This body holds a terminal block's live parts on a rail and insulates them at 1000 V from the next block, 6.2 mm along; 1.12 million are needed a year. From the rail's centre line and back, the lips are 35 mm overall, 1 mm thick, tops at 7.5 mm; a stepped copper strip, 1.2 x 5.4 mm, has its floor at 18.4 mm and shelves at 25.8 and 36.3 mm (undersides), where forked buttons of 4.6 x 4.85 mm stand 11.4 and 20.7 mm out on both sides. Measured up from its shelf, each button has its top at 11.4 mm, a 0.6 mm barb ending at 7.4 mm and a crotch at 7.2 mm, and must stop after 2.75 mm under 50 N, while wires that need a 3.6 x 3.1 mm opening, pulling 80 N, enter level from both ends below the shelves, where springs hang 7.5 mm down. A 0.5 mm key on each button's side toward the centre line tells right from left. Two plug-in bridges and a 2.3 mm test plug enter from above.

Thin walls, many recesses and a latch that must flex call for an injection moulding in unfilled PA6 V0.

The mould opens along the rail. One face is open to take the strip sideways, and the next block's 0.6 mm back wall covers it. The block at the row's open end has no such neighbour: an end plate must cover its live strip before the power is on. A top slide forms the 5.1 x 5.3 mm button guides; two end slides form funnels that narrow to 3.7 x 3.3 mm.

A window in each guide ends 7.4 mm above the shelf and catches the barb. A beam across the guide has its top at 4.45 mm, so it meets the crotch after 2.75 mm.

On the rail, a rigid hook reaches 2.5 mm under one lip and a sprung foot, as moulded, 1.05 mm under the other. The foot's wedge bears on the lip's edge, which holds it about 0.45 mm out and leaves a reach of about 0.6 mm. A gusset stops the foot after about 1.3 mm in all, before the hook comes clear; its hold at 80 N must be tested. The base is cored from both faces to a 0.8 mm web, which keeps its walls thin.

The model, in build123d:

```python
"""Housing."""

from math import radians, tan
from build123d import *

PITCH = 6.2
LENGTH = 69.2
MID, END = PITCH / 2, LENGTH / 2
RAIL_H = 7.5
LOWER, UPPER = (11.4, 25.8), (20.7, 36.3)
CLAMPS = [(side, x, z) for side in (1, -1) for x, z in (LOWER, UPPER)]
RISER = -4.5  # the wire's stop
STROKE = 2.75  # opens the clamp for gauge A4 of IEC 60947-1, 3.6 x 3.1
BAR_T = 1.2
BAR_BACK = 5.6
BAR_FLOOR = 18.4
BAR_END = 25.2
BAR_R = 1
TIP_L, TIP_SLOPE = 1.8, 25  # the ends turn up to lead the wire in, and the left one meets the test plug
BRIDGE_WINDOW = (2.2, 2)  # for the forked, sprung tongue of a plug-in bridge; 4.1 mm2 stay beside it
BRIDGE_SPACING = 3.4  # clear of the bends
LOOP = (4.5, -5.65)
BUTTON_TOP = 11.4
RIB_W = 2.8
RIB_TOP = 7.4
KEY_W = 0.5
CROTCH = 7.2
DRAFT, SOLE = 0.6, 2
TOP, DECK = UPPER[1] + BUTTON_TOP, LOWER[1] + BUTTON_TOP
DEPTH, WEB = BAR_BACK, 0.8  # a closed back wall, and a web in the middle of the base
WINDOW_DEPTH, SMALL_DEPTH, DENT_DEPTH, HOLE_DEPTH = 0.7, 1.3, 0.6, 3.6
CHANNEL_X, CHANNEL_W, CHANNEL_Z = -0.7, 8, 31.4
SHAFT_W, SHAFT_D, SHAFT_Z, DIVIDER, DIVIDER_BOSS = 4, 5, 24, 0.7, 2
BRIDGE_XS = [CHANNEL_X + side * BRIDGE_SPACING / 2 for side in (-1, 1)]
CHUTE, CHUTE_Z, WELL, WELL_Z = (3.6, 2.9), 20.3, (BRIDGE_WINDOW[0], 2.8), 14.8
TEST_X, TEST_D, TEST_L = -25.1, 2.5, 7  # for a 2.3 mm test plug
GUIDE_W, GUIDE_D, GUIDE_END, KEY_SLOT = 5.1, 5.3, -4.5, 1.2
STOP_D, STOP_TOP = 3, CROTCH - STROKE  # a beam across each guide stops the button
BAR_PLAY, CRUSH_D, CRUSH = 0.15, 0.8, 0.04  # the groove's play, and the ribs in it that grip the bar
SCALLOP, SCALLOP_L, SCALLOP_D = [(DECK, 14.4, 0.3), (TOP, 16.2, 1.6)], 5.2, GUIDE_D  # z, x, corner radius
MOUTH_X, MOUTH_ZS, MOUTH = 35, (23.4, 33), (5.3, 10.6, 1.5)  # width, height, corner radius
FUNNEL = [(1.4, -1.65, 3.7, 3.3, 0.4), (5.4, -1.2, 4.4, 4.2, 1.4), (6.7, -1.1, 5, 5.2, 2)]
SEAT, HOOK, CATCH, LIP_Z = 17.55, 16.2, 16.45, 6.35  # foot for the IEC 60715 TH 35-7.5 rail
WEDGE_W, WEDGE_H = 0.7, 0.55  # the catch presses on the lip with a wedge, also on a rail of 34.7
TOOTH, TOOTH_Y, HOOK_MOUTH = 15, 2, 0.4  # further back the hook outreaches the foot's travel; it opens to be rocked on


def mirrored(corners):
    return [(-x, *rest) for x, *rest in reversed(corners)]


def box(x0, z0, x1, z1, r=0.2):
    return [(x0, z0, r), (x1, z0, r), (x1, z1, r), (x0, z1, r)]


CHANNEL = [(CHANNEL_W / 2, CHANNEL_Z), (CHANNEL_W / 2, DECK - 1.5, 0.5), (CHANNEL_W / 2 + 0.8, DECK, 0.5)]
TOWER = [(12.7, DECK, 3), (16.3, TOP, 0.6)]
RIGHT_LABEL = [(25.3, TOP, 0.6), (26.2, 46.7, 0.2), (25.4, 45.8, 0.2), (26.4, 45.3, 0.3), (26.4, 44.4, 0.3), (25.6, 43.6, 0.2)]
LEFT_LABEL = [(-26.7, 43, 0.2), (-27.6, 43.9, 0.3), (-27.6, 45, 0.3), (-26.9, 45.8, 0.2), (-27.6, 46.8, 0.2), (-26.7, TOP, 0.6)]
SHOULDER = [(30.3, 39, 0.2), (31.1, 39.8, 0.3), (32.1, 39.8, 0.3), (32.9, 39, 0.2), (33.8, 39.9, 0.4), (END, 39.2, 0.5)]
END_FACE = [(END, 38.4, 0.8), (32.5, 34.2, 9), (32.5, 26, 40)]
FIXED_HOOK = [(END, 10.8, 1.2), (19.6, SOLE, 2), (17.6, SOLE, 1.5), (16.5, 4.5), (TOOTH, 5.2, 0.3), (TOOTH, LIP_Z - HOOK_MOUTH, 0.2),
              (SEAT, LIP_Z), (SEAT, RAIL_H)]
HOOK_FRONT = box(TOOTH - 1, 4, HOOK, 7, 0)
LATCH = [(-16.7, RAIL_H, 0.3), (-15.9, 11.8, 0.4), (-17, 11.8, 0.6), (-SEAT, 7.7), (-SEAT, LIP_Z + WEDGE_H), (WEDGE_W - SEAT, LIP_Z),
         (-CATCH, LIP_Z, 0.15), (-CATCH, 5, 2), (-17.8, SOLE, 1.2)]
LEVER_NOTCH = [(-END, SOLE, 1), (-END, 6.1, 0.6), (-33.3, 6.1, 0.6), (-33.3, 3.8, 0.9), (-31.1, 3.8, 0.9), (-31.1, 15.1, 0.6), (-END, 15.1, 1)]
OUTLINE = [*[(CHANNEL_X + x, *rest) for x, *rest in mirrored(CHANNEL) + CHANNEL], *TOWER, *RIGHT_LABEL, *SHOULDER, *END_FACE,
           *FIXED_HOOK, *LATCH, *LEVER_NOTCH, *mirrored(SHOULDER + END_FACE), *LEFT_LABEL, *mirrored(TOWER)]
LATCH_WINDOWS = [
    [(-30.2, 3.6, 0.6), (-30.2, 15.1, 0.8), (-20.1, 15.1, 1.3), (-20.1, 11.8, 0.3), (-17.7, 11.8, 0.8), (-18.35, 6.4, 0.6),
     (-17.25, 5.1, 0.6), (-18.25, 2.8, 0.8), (-20.5, 2.8, 0.3), (-20.5, 5.8, 0.6), (-25.5, 5.8, 0.6), (-25.5, 3.6, 0.3)],
    box(-24.7, 2.9, -21.3, 5, 0.4)]
LATCH_RELIEF = box(-19, 12.7, -13, 13.5)  # a slot in the web lets the root of the foot's inner wall turn
FOOT_STOP, FOOT_STOP_T = [(-19.65, 6.4, 0.3), (-19.65, 14), (-21, 15.5), (-27.5, 15.5), (-21.8, 6.4, 0.5)], 2
POCKET = [(RISER - 0.1, 0.1), (1.5, 0.1), (1.5, -1.3), (2.45, -2.55), (13.9, -7.65, 2), (-3.2, -7.65), (-3.2, -6.75), (RISER - 0.1, -6.75)]
POCKET_WALL_R = 2.75
POST = [(5.3, -4.2, 1), (0.8, -5.7, 0.5), (5.3, -7, 1)]
POST_HOLE, POST_HOLE_D = (4.2, -5.6), 0.8
WINDOW = box(-RIB_W / 2 - 0.1, 0.5, RIB_W / 2 + 0.1, RIB_TOP)
TEST_POCKET = [(-23.9, 37), (-23.9, 41.5, 0.3), (-25.2, 41.6, 0.3), (-25.8, 42.2, 0.3), (-26.6, 42.2, 0.3), (-26.8, 38.5, 0.4), (-24.3, 36.6)]
BEND_RELIEF = [(12.5, 25.65), (16.1, 25.65, 0.3), (16.1, 28), (15.5, 28), (14.5, 26.5), (12.5, 26.5)]
TIP_RELIEF = [(22.5, 36.15), (25.5, 36.15, 0.2), (25.5, 37.3), (22.5, 37.3)]
BRIDGE_RELIEF = box(-6, 19, 4.5, 20.5)
CRUSH_AT = CRUSH_D / 2 - CRUSH
CRUSH_RIBS = [(3, BAR_FLOOR - CRUSH_AT), (LOWER[0] + RISER - BAR_T - CRUSH_AT, 23.8), (8.1, LOWER[1] + BAR_T + CRUSH_AT)]
TOWER_CORE = [(15.7, 40.6, 0.2), (17.2, 40.6, 0.2), (17.2, 47, 0.2), (16.6, 47, 0.2)]
UPPER_CORES = [TOWER_CORE, mirrored(TOWER_CORE), box(-7.8, 28, -6, 36.4), box(4.9, 28, 7.8, 36.4), box(23.9, 44.2, 24.8, 47),
               [(24, 41.3, 0.2), (24, 43.3, 0.2), (25.4, 42.2, 0.2)]]
END_CORES = [
    [(-33.4, 17.8, 0.2), (-30.6, 18.5, 0.2), (-30.6, 16, 0.2), (-32.5, 16, 0.2), (-32.6, 16.8, 0.4), (-33.4, 17, 0.2)],
    [(23.5, 18.3, 0.2), (29.3, 17.4, 0.2), (29.3, 14.4, 1.7), (33.1, 14.4, 0.2), (33.5, 11.2, 0.4), (21.8, 4.3, 0.25), (24.3, 8.9, 1), (24.4, 12.3, 1)]]
BASE_CORE = [(-27, 16, 0.2), (-27, 18.8, 0.2), (-21, 18.9), (-17, 19.4), (17, 19.4), (22.4, 18.4, 0.2), (23.4, 12.5, 0.2), (-19.2, 12.5, 0.2), (-19.2, 16, 2)]
BASE_RIBS = [box(-18.8, 16.1, 23.2, 16.8), box(-20, 13.7, 23.7, 14.5), box(-4.3, 14, 4.4, 18), box(-10.2, 13.1, -6.2, 15.1, 0.5)]
FOOT_CORES = [
    [(-15.7, 8.5, 0.3), (-15, 11.6, 0.3), (-7.9, 11.6, 0.2), (-7.9, 8.5, 0.2)], box(-7.1, 8.5, 8.4, 11.6),
    [(9.2, 8.5, 0.2), (9.2, 11.6, 0.2), (23.4, 11.6, 0.2), (23.4, 9.1, 1), (19.7, 3, 1), (18.2, 3, 0.8), (17.3, 5.2, 0.2), (18.6, 5.6, 0.5), (18.6, 8.5, 0.7)]]
SMALL_CORES = [
    box(-9.5, 13.7, -6.9, 14.5),
    [(-24.2, 43, 0.2), (-24.2, 46.9, 0.2), (-25.8, 46.9, 0.2), (-25.3, 45.8, 0.3), (-26.3, 44.8, 0.2), (-25.3, 44.1, 0.3), (-25.3, 43, 0.2)]]
ENTRY_DENT = [(27.3, 28.6), (27.8, 29.9), (31.3, 29.3), (31.3, 28.6)]
DENTS = [ENTRY_DENT, mirrored(ENTRY_DENT), box(CHANNEL_X - 0.5, 22.5, CHANNEL_X + 0.5, 29.3), box(-0.5, 14.5, 0.6, 16.2), box(-0.4, 16.8, 0.5, 17.4),
         [(26.2, 37.3, 0.2), (26.2, 38.1, 0.2), (27.2, 38.3, 1), (28.1, 39.4, 0.2), (28.7, 38.8, 0.2), (27.4, 37.3, 0.5)]]
ENTRY_CORE, BACK_DEPTH = [(27.9, 28.7, 0.3), (27.9, 31.2, 0.3), (31.6, 29.1, 0.3)], 4.9
DECK_NOTCH, DECK_NOTCH_L = box(6.2, DECK - 0.25, 8.2, DECK + 1, 0), 1.3
EJECTOR_PADS, PAD_D = [(-3.8, 8.8), (3.5, 8.8), (12, 8.8), (-23.6, 15.9), (24.1, 11.8), (33.3, 11.6)], 1.6
PEG_HOLES = {2: [(-28.8, 17.6), (31.1, 16.2), (26.1, 40.1)], 1.4: [(-28.1, 39.9), (-16.2, 39.3), (16.2, 39.3)]}  # for an end plate
WEB_HOLE, WEB_HOLE_D = (20.2, 9.9), 2.6


def profile(corners):
    with BuildSketch() as sketch:
        with BuildLine():
            FilletPolyline([corner[:2] for corner in corners], radius=[(*corner, 0)[2] for corner in corners], close=True)
        make_face()
    return sketch.sketch


def at_clamps(corners):
    """An outline that is given at a clamp, at each of the four."""
    return [profile([(side * (x + u), z + w, *r) for u, w, *r in corners]) for side, x, z in CLAMPS]


def drafted(sketches, depth, angle=DRAFT):
    """Sketches on the open face, each drawn in toward the back."""
    solids = []
    for face in (face for sketch in sketches for face in sketch.faces()):
        with BuildPart() as prism:
            extrude(Plane.XZ * face, depth, dir=(0, 1, 0))
            draft(prism.faces().filter_by(Axis.Y, reverse=True), Plane.ZX, angle)
        solids.append(prism.part)
    return solids


def at_back(solids):
    return [solid.mirror(Plane.ZX.offset(MID)) for solid in solids]


def bent_section(half, thickness, radius):
    """A symmetric bent strip, from the corners of the right half of its middle line."""
    with BuildSketch() as section:
        with BuildLine():
            FilletPolyline(mirrored(half) + half, radius=radius + thickness / 2)
        trace(line_width=thickness)
    return section.sketch


def bar_corners():
    (x0, z0), (x1, z1), h = LOWER, UPPER, BAR_T / 2
    return [(x0 + RISER - h, BAR_FLOOR + h), (x0 + RISER - h, z0 + h), (x1 + RISER - h, z0 + h), (x1 + RISER - h, z1 + h),
            (BAR_END - TIP_L, z1 + h), (BAR_END, z1 + h + TIP_L * tan(radians(TIP_SLOPE)))]


def base_cores():
    """Cored from both faces: the ribs between them lengthen the creepage to the rail."""
    with BuildSketch() as cores:
        add([profile(core) for core in [BASE_CORE, *FOOT_CORES]])
        add([profile(rib) for rib in BASE_RIBS], mode=Mode.SUBTRACT)
        with Locations((0, LOWER[1] + LOOP[1])):
            SlotCenterToCenter(2 * (LOWER[0] + LOOP[0]), 2 * POCKET_WALL_R, mode=Mode.SUBTRACT)
        with Locations(EJECTOR_PADS):
            Circle(PAD_D / 2, mode=Mode.SUBTRACT)
    return drafted([cores.sketch], MID - WEB / 2)


def housing_body():
    """The slice with its back cored, before the open face."""
    with BuildPart() as body:
        add(drafted([profile(OUTLINE)], PITCH))
        cores = base_cores() + drafted(map(profile, (ENTRY_CORE, mirrored(ENTRY_CORE))), BACK_DEPTH) + drafted([profile(DECK_NOTCH)], DECK_NOTCH_L)
        add(at_back(cores), mode=Mode.SUBTRACT)
    return body.part


def top_cores():
    """Button guides, forked about their stops; screwdriver scallops, bridge shafts with their wells, and test hole."""
    with BuildPart() as cores:
        for side, x, z in CLAMPS:
            with BuildSketch(Plane.XY.offset(z + BUTTON_TOP)):
                with Locations((side * x, MID)):
                    Rectangle(GUIDE_W, GUIDE_D)
                with Locations((side * (x - GUIDE_W / 2), MID + (GUIDE_D - KEY_SLOT) / 2)):
                    Rectangle(2 * KEY_W, KEY_SLOT)
            extrude(amount=GUIDE_END - BUTTON_TOP, taper=DRAFT)
            with BuildSketch(Plane.XY.offset(z + GUIDE_END)):
                with Locations((side * x, MID)):
                    Rectangle(GUIDE_W + 2 * KEY_W, STOP_D)
            extrude(amount=STOP_TOP - GUIDE_END, taper=DRAFT, mode=Mode.SUBTRACT)
        for side in (1, -1):
            for z, x, r in SCALLOP:
                with BuildSketch(Plane.XY.offset(z)):
                    with Locations((side * (x - SCALLOP_L / 2), MID)):
                        RectangleRounded(SCALLOP_L, SCALLOP_D + 2 * (z - DECK) * tan(radians(DRAFT)), r)
            loft()
        with BuildSketch(Plane.XY.offset(DECK)):
            with Locations((CHANNEL_X, MID)):
                with GridLocations(SHAFT_W + DIVIDER, 0, 2, 1):
                    Rectangle(SHAFT_W, SHAFT_D)
                with GridLocations(0, SHAFT_D, 1, 2):
                    Rectangle(DIVIDER_BOSS, DIVIDER_BOSS, rotation=45, mode=Mode.SUBTRACT)
        extrude(amount=SHAFT_Z - DECK, taper=DRAFT)
        for side, x in zip((-1, 1), BRIDGE_XS):
            with BuildSketch(Plane((CHANNEL_X + side * (SHAFT_W + DIVIDER) / 2, MID, SHAFT_Z))):
                Rectangle(*CHUTE)
            with BuildSketch(Plane((x, MID, CHUTE_Z))) as well:
                Rectangle(*WELL)
            loft()
            extrude(well.sketch, WELL_Z - CHUTE_Z, taper=DRAFT)
        with BuildSketch(Plane.XY.offset(TOP)):
            with Locations((TEST_X, MID)):
                Circle(TEST_D / 2)
        extrude(amount=-TEST_L, taper=DRAFT)
    return cores.part


def entry_cores():
    """The two wire funnels of the right end."""
    with BuildPart() as cores:
        for (x, z), mouth_z in zip((LOWER, UPPER), MOUTH_ZS):
            for at_x, at_z, *size in [*[(x + u, z + w, *size) for u, w, *size in FUNNEL], (MOUTH_X, mouth_z, *MOUTH)]:
                with BuildSketch(Plane.YZ.offset(at_x)):
                    with Locations((MID, at_z)):
                        RectangleRounded(*size)
            loft(ruled=True)
    return cores.part


with BuildPart() as housing:
    add(housing_body())
    # The sprung foot hangs on two thin walls and has no back.
    add(drafted(map(profile, [*LATCH_WINDOWS, LATCH_RELIEF]), PITCH) + drafted([profile(HOOK_FRONT)], TOOTH_Y), mode=Mode.SUBTRACT)
    add(at_back(drafted([profile(FOOT_STOP)], FOOT_STOP_T)))
    # The bar's groove with its crush ribs, and at each clamp a pocket, a post and a window
    with BuildSketch(mode=Mode.PRIVATE) as room:
        offset(bent_section(bar_corners(), BAR_T, BAR_R), BAR_PLAY)
        add([*at_clamps(POCKET), *map(profile, (TEST_POCKET, BRIDGE_RELIEF, BEND_RELIEF, mirrored(BEND_RELIEF), TIP_RELIEF, mirrored(TIP_RELIEF)))])
        with Locations(CRUSH_RIBS + mirrored(CRUSH_RIBS)):
            Circle(CRUSH_D / 2, mode=Mode.SUBTRACT)
    add(drafted([room.sketch], DEPTH), mode=Mode.SUBTRACT)
    add(drafted(at_clamps(POST), DEPTH, -DRAFT))
    add(drafted(at_clamps(WINDOW), WINDOW_DEPTH), mode=Mode.SUBTRACT)
    # Cored walls
    with BuildSketch(mode=Mode.PRIVATE) as cores:
        add([profile(core) for core in UPPER_CORES + END_CORES])
        with Locations(EJECTOR_PADS):
            Circle(PAD_D / 2, mode=Mode.SUBTRACT)
    add(drafted([cores.sketch], DEPTH) + base_cores(), mode=Mode.SUBTRACT)
    add(drafted(map(profile, SMALL_CORES), SMALL_DEPTH) + drafted(map(profile, DENTS), DENT_DEPTH), mode=Mode.SUBTRACT)
    with BuildSketch(Plane.XZ):
        for d, places in PEG_HOLES.items():
            with Locations(places):
                Circle(d / 2)
        with Locations([(side * (x + POST_HOLE[0]), z + POST_HOLE[1]) for side, x, z in CLAMPS]):
            Circle(POST_HOLE_D / 2)
        with Locations(WEB_HOLE):
            Circle(WEB_HOLE_D / 2)
    extrude(amount=-HOLE_DEPTH, mode=Mode.SUBTRACT)
    add(top_cores(), mode=Mode.SUBTRACT)
    entries = entry_cores()
    add([entries, entries.mirror(Plane.YZ)], mode=Mode.SUBTRACT)

result = housing.part
```
